Two 3 mm plastic covers meet on top of a truck's body and need a firm support under their seam. Datum: x from the fork heel toward the tail, y from the middle, z from the floor.
- The seam is at x = 524. There the covers' underside is at z = 878, and it falls 3° toward the tail.
- Below stands a steel bulkhead, x = 520 to 528, its top edge at about z = 869.6 out to y = ±100.
- M6 screws come from above, square to the covers: the front cover's at x = 504, the rear one's at x = 544, each at y = ±65. Nobody can hold a nut underneath.
- The rear cover carries an emergency stop at x = 615, which may be struck with 300 N. The fixing nuts of the buttons there are 29 across.
- 120 a year.

The space between bulkhead and covers is about 8 mm, so an 8 mm plate fits it, tilted by the covers' 3° and set 0.3 mm below them. It is laser-cut from S235 and welded to the bulkhead's top edge. Four M6 threads go right through, which does away with nuts.

In plan it is 100 x 160 with 8 mm corners. At the front it ends 12 mm beyond the screws. At the back it runs on to 68 mm behind the seam, to hold up the thin cover close to the emergency stop while leaving about 8 mm to the button nuts. If the whole 300 N reached the plate at the button's distance, 87 mm from the bulkhead, the bending would be 26 Nm, or 15 MPa over the plate's width.

The part in FreeCAD (millimetres):

```python
"""Cover bridge."""

import math

import FreeCAD as App
import Part
from FreeCAD import Vector

SIDES = (-1, 1)

COVER_WALL = 3
COVER_SEAM = 524
COVER_TOP = 878
COVER_FALL = 3
COVER_GAP = 0.3
SLEEVE_L = COVER_WALL + 2 * COVER_GAP


def roof(x):
    return COVER_TOP - (x - COVER_SEAM) * math.tan(math.radians(COVER_FALL))


BRIDGE_X, BRIDGE_HALF, BRIDGE_T = (COVER_SEAM - 32, COVER_SEAM + 68), 80, 8
COVER_SCREW_Y, COVER_SCREW_X = 65, (COVER_SEAM - 20, COVER_SEAM + 20)
ROOF_NORMAL = Vector(math.sin(math.radians(COVER_FALL)), 0, math.cos(math.radians(COVER_FALL)))
LID_SCREWS, HOOD_SCREWS = [[Vector(x, s * COVER_SCREW_Y, roof(x)) + ROOF_NORMAL * (SLEEVE_L - COVER_GAP) for s in SIDES] for x in COVER_SCREW_X]


def holes(places, diameter, depth):
    """Holes of this depth under each place."""
    return [Part.makeCylinder(diameter / 2, depth, place, -ROOF_NORMAL) for place in places]


def make_cover_bridge():
    bridge = Part.makeBox(BRIDGE_X[1] - BRIDGE_X[0], 2 * BRIDGE_HALF, BRIDGE_T,
                          Vector(BRIDGE_X[0] - COVER_SEAM, -BRIDGE_HALF, -BRIDGE_T))
    corners = [e for e in bridge.Edges if e.BoundBox.ZLength > BRIDGE_T / 2]
    bridge = bridge.makeFillet(8, corners)
    bridge.Placement = App.Placement(Vector(COVER_SEAM, 0, COVER_TOP - COVER_GAP),
                                     App.Rotation(Vector(0, 1, 0), COVER_FALL))
    return bridge.cut(holes(LID_SCREWS + HOOD_SCREWS, 6, 2 * BRIDGE_T))


result = make_cover_bridge()
Part.show(result)
```
